Round cable sockets on a motor stand open until the plug goes in, exposed to dust, water and oil, and whatever closes them must not get lost. Heights are from the underside of the socket's flange, which is 38 mm square with screws 30 mm apart: the barrel is 32 mm across, widens to 33 mm from 9 mm up and ends at 22.4 mm. Under the flange a 0.8 mm gap round four 5.2 mm metal lands also has to be sealed, and a 24 mm tail passes down through it. It is opened by hand with oily fingers. Two sockets a motor make 40,000 pieces a year.

Cap, strap and flange gasket are one nitrile moulding. The gasket is trapped under the socket, so the cap cannot be lost and no second seal is needed. Nitrile withstands the oil.

- The skirt's bore is 32.2 mm and stretches over the 33 mm nose. It reaches down to 7.7 mm, past the nose's lower edge, so it snaps in behind.
- The gasket is 1 mm thick in a 0.8 mm gap, a 20% squeeze, with holes that clear the four lands.
- Its middle opening is also 32.2 mm, so the mould's core comes up through the gasket to form the cap. Two slides shape the skirt and strap.
- The strap, 8.5 mm wide and 1.2 mm thick, widens where it joins the cap, the place where it would tear first.
- A tab stands about 10 mm out from the rim for the fingers.

The model, in CadQuery:

```python
"""Dust cap."""

import cadquery as cq

SOCKET = 38
SOCKET_ROUND = 3
SOCKET_HOLES = 30
SOCKET_GASKET_T, SOCKET_GAP = 1, 0.8  # as moulded, and as squeezed when the flange meets its four lands
SOCKET_LAND_D = 5.2  # bare metal round each screw, which also earths the shell
NOSE_D = 33
SOCKET_H = 22.4
CAP_D, CAP_FROM, CAP_RIM_D, CAP_T, CAP_GRIP = 35.5, 7.7, 39.5, 2, 0.8
CAP_RING, CAP_RING_DEPTH = (27, 32.5), 0.4
TAB_W, TAB_REACH, TAB_ANGLE = 10, 30, 12
STRAP_W, STRAP_T, STRAP_REACH, STRAP_BLEND = 8.5, 1.2, 23.6, 3

SOCKET_CORNERS = [(i * SOCKET_HOLES / 2, j * SOCKET_HOLES / 2) for i, j in ((1, 1), (-1, 1), (-1, -1), (1, -1))]
SQUEEZE = (SOCKET_GASKET_T - SOCKET_GAP) / 2
CAP_BORE = NOSE_D - CAP_GRIP


def cap_strap(top, under):
    """The strap from the cap's top to the gasket's underside; it widens into the cap's rim."""
    start, inner = 2.5 - CAP_RIM_D / 2, STRAP_T - STRAP_REACH
    strap = (
        cq.Workplane("YZ", origin=(-STRAP_W, 0, 0))
        .polyline([
            (start, top), (-STRAP_REACH, top), (-STRAP_REACH, under), (start, under),
            (start, SQUEEZE), (inner, SQUEEZE), (inner, top - STRAP_T), (start, top - STRAP_T),
        ])
        .close()
        .extrude(2 * STRAP_W)
    )
    for y, z, radius in (
        (-STRAP_REACH, top, 4.2),
        (-STRAP_REACH, under, 2.4),
        (inner, SQUEEZE, 1.2),
        (inner, top - STRAP_T, 3),
    ):
        strap = strap.edges("|X").edges(cq.selectors.NearestToPointSelector((0, y, z))).fillet(radius)

    length = STRAP_REACH + 1
    plan = (
        cq.Workplane("XY", origin=(0, 0, under))
        .circle(CAP_RIM_D / 2 - 0.5)
        .extrude(top - under)
        .union(
            cq.Workplane("XY", origin=(0, -length / 2, under))
            .rect(STRAP_W, length)
            .extrude(top - under)
        )
        .edges("|Z")
        .edges(cq.selectors.BoxSelector((-STRAP_W, -CAP_RIM_D / 2, under), (STRAP_W, -CAP_D / 2, top)))
        .fillet(STRAP_BLEND)
    )
    return strap.intersect(plan)


def make_dust_cap():
    """Cap, pull tab, strap and the socket's gasket in one moulding; z = 0 is the underside of the socket's flange."""
    top, under = SOCKET_H + CAP_T, SQUEEZE - SOCKET_GASKET_T
    cap = (
        cq.Workplane("XZ")
        .polyline([
            (0, SOCKET_H), (CAP_BORE / 2, SOCKET_H), (CAP_BORE / 2, CAP_FROM),
            (CAP_D / 2, CAP_FROM), (CAP_D / 2, SOCKET_H), (CAP_RIM_D / 2, SOCKET_H),
            (CAP_RIM_D / 2, top), (CAP_RING[1] / 2, top), (CAP_RING[1] / 2 - 0.3, top - CAP_RING_DEPTH),
            (CAP_RING[0] / 2 + 0.3, top - CAP_RING_DEPTH), (CAP_RING[0] / 2, top), (0, top),
        ])
        .close()
        .revolve(360, (0, 0, 0), (0, 1, 0))
        .edges("%CIRCLE")
        .edges(cq.selectors.RadiusNthSelector(-1))
        .fillet(0.5)
    )
    tab = (
        cq.Workplane("XY", origin=(0, 0, SOCKET_H))
        .polyline([
            (TAB_W / 2 + 2, CAP_RING[1] / 2), (TAB_W / 2 - 1, TAB_REACH),
            (1 - TAB_W / 2, TAB_REACH), (-TAB_W / 2 - 2, CAP_RING[1] / 2),
        ])
        .close()
        .extrude(CAP_T)
        .edges("|Z")
        .edges(">Y")
        .fillet(4)
        .rotate((0, 0, 0), (0, 0, 1), -TAB_ANGLE)
    )
    openings = (
        cq.Workplane("XY", origin=(0, 0, under))
        .circle(CAP_BORE / 2)
        .pushPoints(SOCKET_CORNERS)
        .circle(SOCKET_LAND_D / 2 + 0.1)
        .extrude(SOCKET_GASKET_T)
    )
    gasket = (
        cq.Workplane("XY", origin=(0, 0, under))
        .rect(SOCKET, SOCKET)
        .extrude(SOCKET_GASKET_T)
        .edges("|Z")
        .fillet(SOCKET_ROUND)
        .cut(openings)
    )
    return cap.union(tab).union(cap_strap(top, under)).union(gasket)


result = make_dust_cap()
```
